- Job: join the two axle tubes of a 20 kg duct crawler and carry what hangs below and stands above. 30 a year.
- Datum: midway between the axles; x right, y rearward.
- Tubes: steel, 42.4 across, axes at y = ±105; they meet this part at mid-height.
- Below, a sealed pan with a bay of 102 x 86 centred on y = 31: M4 screws at x = ±62, y = -10, 31 and 72. Circuit board in it: M3 at x = ±41, y = 7 and 55.
- Below, a 2 kg ballast bar, 174 long across the crawler: M4 at x = ±70, y = -67 and -31.
- Above, two deck supports: M5 at x = ±55, y = 73.
- Two leads from the front tube and eight from the rear one must reach the bay under cover. Front plugs are 5.8 x 4.5; the rear leads are up to 3 thick, with plugs 4.5 high.
- Towing pull 300 N, at the rear tube; at worst the front wheels alone hold against it, on the floor 51 below the tubes' axes. Grease and wet.

The part is a plate between two tubes that also has to hide ten leads. I laser-cut it from S235, which welds to the tubes, at 174 x 167.6, so that its ends just meet them.

The leads set the thickness. A front plug measures 7.3 across its corners, so each lead gets a 7.5 hole, drilled from the front edge. In 10 mm plate that leaves 1.25 above and below. The rear leads share a slot of 30 x 6.5, milled 16 deep.

Holes and slot end in two wells of 32 x 18, milled 8.8 deep from below. They open inside the pan's bay and leave 1.2 of steel on top, so water from above stays out.

The M4 and M3 threads are blind from below, 5.6 deep, for the same reason. Only the two M5 deck threads go through. Strength is no issue: 300 N over the section through a well, 174 x 10 less 32 x 8.8, is 0.2 MPa. Bending asks for more. The crawler's 196 N in the middle of 210 give 10.3 N m, and the pull, held 51 below, 15.3 N m. Beside a well the plate has 142 x 10² / 6 = 2370 mm³, so all together make 11 MPa, and S235 yields at 235.

CAD program (CadQuery, mm):

```python
"""Chassis slab. Its top lies on z = 0, with the origin midway between the axles; SLAB_Y, COVER_Y, WEIGHT_Y and SPACER_Y count from the front axle."""

import cadquery as cq

PITCH = {3: 0.5, 4: 0.7}
WHEELBASE = 210
TUBE_D = 42.4
SLAB_W, SLAB_L, SLAB_T = 174, WHEELBASE - TUBE_D, 10
SLAB_Y = WHEELBASE / 2
SLAB_THREAD = 5.6  # screws from below end blind in the slab
LEAD_HOLE, LEAD_X = 7.5, 5  # each passes a front motor's lead with its JST PH plug
LEAD_SLOT_W, LEAD_SLOT_H, LEAD_SLOT_L = 30, 6.5, 16  # passes the rear motors' and the sockets' leads with their plugs
COVER_Y = 136
COVER_L = 96
COVER_WALL = 5
BAY_L = COVER_L - 2 * COVER_WALL
COVER_SCREWS = [(x, y) for x in (-62, 62) for y in (-41, 0, 41)]
WELL_W, WELL_L, WELL_DEEP, WELL_R = 32, 18, 8.8, 5.5  # where the leads come down into the pan
WEIGHT_Y = 56
WEIGHT_SCREWS = [(x, y) for x in (-70, 70) for y in (-18, 18)]
DECK_SCREW_X = 55
SPACER_Y = 178
BOARD_SCREWS = [(x, y) for x in (-41, 41) for y in (-24, 24)]


def hole(places, d, depth):
    """Drills that enter the slab from below."""
    return cq.Workplane("XY", origin=(0, 0, -SLAB_T)).pushPoints(places).circle(d / 2).extrude(depth)


def tapped(places, d, depth):
    """Blind thread, drilled three pitches deeper."""
    return hole(places, d, depth).union(hole(places, d - PITCH[d], depth + 3 * PITCH[d]))


WELLS = [(0, COVER_Y - SLAB_Y + side * (BAY_L - WELL_L) / 2) for side in (-1, 1)]
SLAB_SCREWS = [(x, at + y - SLAB_Y) for at, screws in ((COVER_Y, COVER_SCREWS), (WEIGHT_Y, WEIGHT_SCREWS)) for x, y in screws]
SLAB_BOARD_SCREWS = [(x, COVER_Y + y - SLAB_Y) for x, y in BOARD_SCREWS]
LEAD_HOLES = [(x, 0) for x in (-LEAD_X, LEAD_X)]

wells = (
    cq.Workplane("XY", origin=(0, 0, -SLAB_T))
    .pushPoints(WELLS)
    .rect(WELL_W, WELL_L)
    .extrude(WELL_DEEP)
    .edges("|Z")
    .fillet(WELL_R)
)
lead_holes = (
    cq.Workplane("XZ", origin=(0, -SLAB_L / 2, -SLAB_T / 2))
    .pushPoints(LEAD_HOLES)
    .circle(LEAD_HOLE / 2)
    .extrude(-(SLAB_L / 2 + WELLS[0][1]))
)
lead_slot = (
    cq.Workplane("XZ", origin=(0, SLAB_L / 2, -SLAB_T / 2))
    .slot2D(LEAD_SLOT_W, LEAD_SLOT_H)
    .extrude(LEAD_SLOT_L)
)

slab = (
    cq.Workplane("XY")
    .box(SLAB_W, SLAB_L, SLAB_T)
    .translate((0, 0, -SLAB_T / 2))
    .cut(wells)
    .cut(lead_holes)
    .cut(lead_slot)
)
for size, places in ((4, SLAB_SCREWS), (3, SLAB_BOARD_SCREWS)):
    slab = slab.cut(tapped(places, size, SLAB_THREAD))
slab = slab.cut(hole([(x, SPACER_Y - SLAB_Y) for x in (-DECK_SCREW_X, DECK_SCREW_X)], 5, SLAB_T))

result = slab
```
